Design the underside of a toy spider that creeps head down on glass. It carries roller, legs and upper shell, and provides the front sliding contact.

Datum: glass z 0, x across, head toward −y; mm.
- Tacky roller: 14 diameter, 12 wide, axis at y 13.5, z 7. It drops 0.6 between lobes and holds 0.06 N.
- Axle, dropped in from above: journals 2.7, shoulders 14.6 apart, ends 20.6 apart.
- Shell: seam at z 9, half width 15.8 at y −12 and 17.2 at y 15, tail at y 36.3. Its four 1.9 pins, ribbed to 2.2, reach z 5.6 at (0, −28), (0, 31) and (±8.3, −2).
- Leg webs: 3 thick, tops at z 9, y −12.5 to 9, inward to x ±3.6, with 3.9 holes at (±8.3, −2).

The toy's 0.14 N acts 11 off the glass. Loads: palm, 110 N; each web, 70 N outward. Yearly: 300,000.

The front contact comes first. To keep the roller's pull under 0.06 N it must lie at least 0.14 × 11 / 0.06 = 26 mm ahead of the axle. I put a skid at y −21, 34.5 mm ahead, which brings the pull down to about 0.04 N. It is a barrel of 5 mm radius lying across the body, 8 mm wide.

The floor rides 2.5 mm up. Between lobes the tail, 57.3 mm behind the skid, sinks 0.6 × 57.3 / 34.5 = 1.0 mm, so it still clears the glass by about 1.5 mm.

The pan is injection moulded in ABS, with 0.9 mm walls. A 15 by 20 mm window lets the roller through. The wall round it rises into two cheeks with 3.0 mm notches, open upward so that the axle drops in and the mould needs no slide.

Two 4.0 mm posts grip the webs' 3.9 mm holes and are bored 2.0 for the shell's pins. Rim notches and a cross rib, at z 6, carry the webs.

The model, in FreeCAD:

```python
"""Belly pan."""

import math

import FreeCAD as App
import Part
from FreeCAD import Vector

RIM_Z = 9.0  # the seam between shell and pan
PAN_Z = 2.5  # the pan's clearance over the glass
TALL = 30.0  # higher than the toy
DRAFT = 0.6  # degrees, on ribs and posts
LEAN = 3.0  # degrees, on sculpted and textured walls
FULLNESS = 2.2  # of a vaulted section: 2 is an ellipse, 3 a full shoulder
SINK = 0.3  # sculpted bodies are widest this far under their parting
PAN_WALL = 0.9
RIB_T = 0.9
LEAD_IN = 0.3
THORAX = [(-23.6, 13.7, 7.0), (-18, 15.0, 8.4), (-12, 15.8, 9.2), (-6, 14.7, 9.3), (-1.5, 13.5, 9.2), (0.8, 13.2, 9.1)]
ABDOMEN = [(0, 13.7, 9.6), (3, 14.8, 11.8), (8, 16.2, 14.5), (15, 17.2, 16.5), (22, 16.8, 16.7), (28, 14.8, 15.0), (32, 11.8, 11.8), (34.8, 7.2, 7.2), (36.3, 2.2, 2.2)]
WAIST_Y = -2.0
WEB_T = 3.0
WEB_Z = RIM_Z - WEB_T
WEB_R = 21.4  # the legs are solid up to here, and their bellies are flush with the web
WEB_FRONT, WEB_BACK = -12.5, 9.0
WEB_PLAY = 0.15  # beside it in the pan's notch, on whose sill it lies
CHIN = [(0, -33.2), (4.0, -33.0), (6.6, -32.4), (8.4, -30.8), (10.8, -29.6), (12.5, -26.4)]
WAIST = [(14.7, -6.5), (12.5, -0.5), (14.8, 4.5)]
BILGE = 3.2
WINDOW_W, WINDOW_L, WINDOW_R = 15.0, 20.0, 0.3
WINDOW_EDGE = 0.3
WELL_T, WELL_Z = 1.0, 4.6  # the wall round the window
SKID_Y, SKID_R, SKID_W, SKID_EDGE = -21.0, 5.0, 8.0, 0.6
SKID_BLEND = 0.5
ROLLER_D = 14.0
ROLLER_Y, ROLLER_Z = 13.5, ROLLER_D / 2
SEAT_D = 3.0
CHEEK_W = 7.0
PINS = [(0, -28.0), (0, 31.0)]  # under the fangs and the tail
SOCKET_D, SOCKET_OD, SOCKET_Z = 2.0, 4.0, 8.8
PIN_Z = 5.6
POST_AT = (8.3, WAIST_Y)  # a leg post is one more socket, with the web pressed on its outside


def slope(degrees):
    return math.tan(math.radians(degrees))


def blend(knots, rows, at):
    """The row at `at`, on a smooth curve through rows that stand at the knots."""
    k = min(max(sum(knot <= at for knot in knots) - 1, 0), len(knots) - 2)
    step = knots[k + 1] - knots[k]
    t = (at - knots[k]) / step

    def rate(i):
        a, b = max(i - 1, 0), min(i + 1, len(knots) - 1)
        return [(q - p) / (knots[b] - knots[a]) * step for p, q in zip(rows[a], rows[b])]

    return [(1 + 2 * t) * (1 - t) ** 2 * a + t * (1 - t) ** 2 * p + t * t * (3 - 2 * t) * b + t * t * (t - 1) * q for a, b, p, q in zip(rows[k], rows[k + 1], rate(k), rate(k + 1))]


def run(rows):
    """The distance of each row from the first, in plan."""
    knots = [0.0]
    for a, b in zip(rows, rows[1:]):
        knots.append(knots[-1] + math.dist(a[:2], b[:2]))
    return knots


def even(rows, count):
    """So many rows at even steps: a loft through uneven sections bulges."""
    knots = run(rows)
    return [blend(knots, rows, knots[-1] * k / (count - 1)) for k in range(count)]


def vault(angle, half, high):
    """Across and up of a point on a vaulted section; 0 and 180 degrees are its feet."""
    c, s = math.cos(math.radians(angle)), abs(math.sin(math.radians(angle)))
    r = (abs(c) ** FULLNESS + s**FULLNESS) ** (-1 / FULLNESS)
    return (half - slope(LEAN) * high * r * s) * r * c, high * r * s


def post(at, z0, z1, d, draft=0.0):
    """An upright round post, d across at z0, that widens toward z1 by its draft."""
    high, base, way = abs(z1 - z0), Vector(at[0], at[1], z0), Vector(0, 0, z1 - z0)
    if draft:
        return Part.makeCone(d / 2, d / 2 + high * slope(draft), high, base, way)
    return Part.makeCylinder(d / 2, high, base, way)


def lead_in(at, z, d, way):
    """The countersink at the mouth of a hole that runs from z up (way 1) or down (way -1)."""
    return post(at, z + way * 2 * LEAD_IN, z, d - 2 * LEAD_IN, 45)


def space_over(z):
    """A block wider than the toy, from z up."""
    return Part.makeBox(4 * TALL, 4 * TALL, TALL, Vector(-2 * TALL, -2 * TALL, z))


def bearing_notch():
    """A journal's seat and the flared way into it, which opens upward."""
    r, mouth = SEAT_D / 2, RIM_Z - ROLLER_Z + LEAD_IN

    def at(y, z):
        return Vector(-WINDOW_W, ROLLER_Y + y, ROLLER_Z + z)

    seat = Part.Arc(at(-r, 0), at(0, -r), at(r, 0)).toShape()
    way = Part.makePolygon([at(r, 0), at(r, r), at(r + LEAD_IN, mouth), at(-r - LEAD_IN, mouth), at(-r, r), at(-r, 0)])
    return Part.Face(Part.Wire([seat, *way.Edges])).extrude(Vector(2 * WINDOW_W, 0, 0))


def pan_ring(inset, z):
    """The pan's outline, so far inside its rim."""
    side = even([*CHIN, *((half, y) for y, half, _ in THORAX[1:3]), *WAIST, *((half, y) for y, half, _ in ABDOMEN[2:]), (0, ABDOMEN[-1][0])], 41)
    loop = [Vector(x, y, z) for x, y in (*side, *((-x, y) for x, y in side[-2:0:-1]))]
    inward = [Vector(0, 0, 1).cross(loop[(k + 2) % len(loop)] - loop[k - 2]).normalize() for k in range(len(loop))]
    curve = Part.BSplineCurve()
    curve.interpolate(Points=[p + way * inset for p, way in zip(loop, inward)], PeriodicFlag=True, Parameters=[float(k) for k in range(len(loop) + 1)])
    return Part.Wire(curve.toShape())


def rounded_outline(w, l, r, z):
    """A rectangle with round corners, centred on the roller."""
    arcs = []
    for k, (sx, sy) in enumerate([(1, 1), (-1, 1), (-1, -1), (1, -1)]):
        centre = Vector(sx * (w / 2 - r), ROLLER_Y + sy * (l / 2 - r), z)
        angles = [math.radians(90 * k + turn) for turn in (0, 45, 90)]
        arcs.append([centre + Vector(r * math.cos(a), r * math.sin(a), 0) for a in angles])
    edges = []
    for k, points in enumerate(arcs):
        edges.append(Part.Arc(*points).toShape())
        edges.append(Part.LineSegment(points[2], arcs[(k + 1) % 4][0]).toShape())
    return Part.Wire(edges)


def rounded_block(w, l, r, z0, z1, taper):
    """A block on a rounded outline at z0 that narrows toward z1 by its taper."""
    grow = -abs(z1 - z0) * slope(taper)
    return Part.makeLoft([rounded_outline(w, l, r, z0), rounded_outline(w + 2 * grow, l + 2 * grow, r + grow, z1)], True, True)


def tray(wall):
    """The pan's body with its round bilge and its skid; with a wall, the room inside it."""
    deep = RIM_Z + SINK - PAN_Z - wall
    levels = [vault(angle, BILGE - wall, deep) for angle in range(0, 81, 10)]
    levels[-1] = (levels[-1][0], deep)
    width = SKID_W - 2 * wall
    skid = Part.makeCylinder(SKID_R - wall, width, Vector(-width / 2, SKID_Y, SKID_R), Vector(1, 0, 0))
    skid = skid.makeFillet(SKID_EDGE, [e for e in skid.Edges if isinstance(e.Curve, Part.Circle)])
    skid = skid.cut(space_over(SKID_R))
    body = Part.makeLoft([pan_ring(BILGE - across, RIM_Z + SINK - down) for across, down in levels], True, False, False, 8)
    return body.fuse(skid)


def pan_skin():
    """The pan's outside as one solid, with the blend round the skid and the broken edge of the window."""
    skin = tray(0).cut(space_over(RIM_Z))
    # where the skid leaves the floor; the floor's own outline is far longer
    skid_foot = [e for e in skin.Edges if abs(e.CenterOfMass.z - PAN_Z) < 1e-3 and e.Length < 2 * SKID_R]
    skin = skin.makeFillet(SKID_BLEND, skid_foot)
    return skin.cut(rounded_block(WINDOW_W, WINDOW_L, WINDOW_R, PAN_Z + WINDOW_EDGE, PAN_Z - WINDOW_EDGE, -45))


def roller_well():
    """The wall round the window, which rises into a notched bearing cheek on each side."""
    well = rounded_block(WINDOW_W + 2 * WELL_T, WINDOW_L + 2 * WELL_T, WELL_T, PAN_Z, RIM_Z, DRAFT)
    for side in (1, -1):
        y = ROLLER_Y + side * (CHEEK_W + WINDOW_L) / 2
        well = well.cut(Part.makeBox(2 * WINDOW_W, WINDOW_L, TALL, Vector(-WINDOW_W, y - WINDOW_L / 2, WELL_Z)))
    return well.cut(bearing_notch())


def socket_bore(at):
    return [lead_in(at, SOCKET_Z, SOCKET_D, -1), post(at, SOCKET_Z, PIN_Z, SOCKET_D), post(at, PIN_Z, PAN_Z, SOCKET_D, -LEAN)]


def leg_posts_at():
    return [POST_AT, (-POST_AT[0], POST_AT[1])]


def cross_rib():
    """The rib that ties the leg posts and that the webs are pressed down on, open where the posts stand."""
    outlines = []
    for z in (WEB_Z + RIB_T, PAN_Z):  # the notch for the webs trims its top
        grow = (WEB_Z - z) * slope(DRAFT)
        x, y = WEB_R + grow, RIB_T / 2 + grow
        corners = [(-x, -y), (x, -y), (x, y), (-x, y), (-x, -y)]
        outlines.append(Part.makePolygon([Vector(a, WAIST_Y + b, z) for a, b in corners]))
    rib = Part.makeLoft(outlines, True, True)
    return rib.cut([post(at, SOCKET_Z, 0, (SOCKET_D + SOCKET_OD) / 2) for at in leg_posts_at()])


def pan_posts():
    """The leg posts and the sockets for the shell's pins."""
    posts = []
    for at in leg_posts_at():
        top = post(at, WEB_Z, SOCKET_Z, SOCKET_OD)
        top = top.makeChamfer(LEAD_IN, [e for e in top.Edges if e.CenterOfMass.z > SOCKET_Z - LEAD_IN])
        posts.append(top.fuse(post(at, WEB_Z, PAN_Z, SOCKET_OD, DRAFT)).cut(socket_bore(at)))
    for at in PINS:
        posts.append(post(at, SOCKET_Z, PAN_Z, SOCKET_OD, DRAFT).cut(socket_bore(at)))
    return posts


def pan_room():
    """All that is free in and over the pan, with the window and the notches for the webs."""
    front, back, lip = WEB_FRONT - WEB_PLAY, WEB_BACK + WEB_PLAY, RIM_Z - LEAD_IN
    outline = [(front, WEB_Z), (back, WEB_Z), (back, lip), (back + LEAD_IN, RIM_Z), (front - LEAD_IN, RIM_Z), (front, lip), (front, WEB_Z)]
    notch = Part.Face(Part.makePolygon([Vector(-WEB_R, y, z) for y, z in outline])).extrude(Vector(2 * WEB_R, 0, 0))
    # the notch comes after the rib, so that sill and rib share one flat top
    room = tray(PAN_WALL).fuse(space_over(RIM_Z)).cut(cross_rib()).fuse(notch)
    room = room.cut(roller_well()).cut(pan_posts())
    window_z = PAN_Z + WINDOW_EDGE
    return room.fuse(rounded_block(WINDOW_W, WINDOW_L, WINDOW_R, window_z, window_z + TALL / 2, -DRAFT))


result = pan_skin().cut(pan_room())
Part.show(result)
```
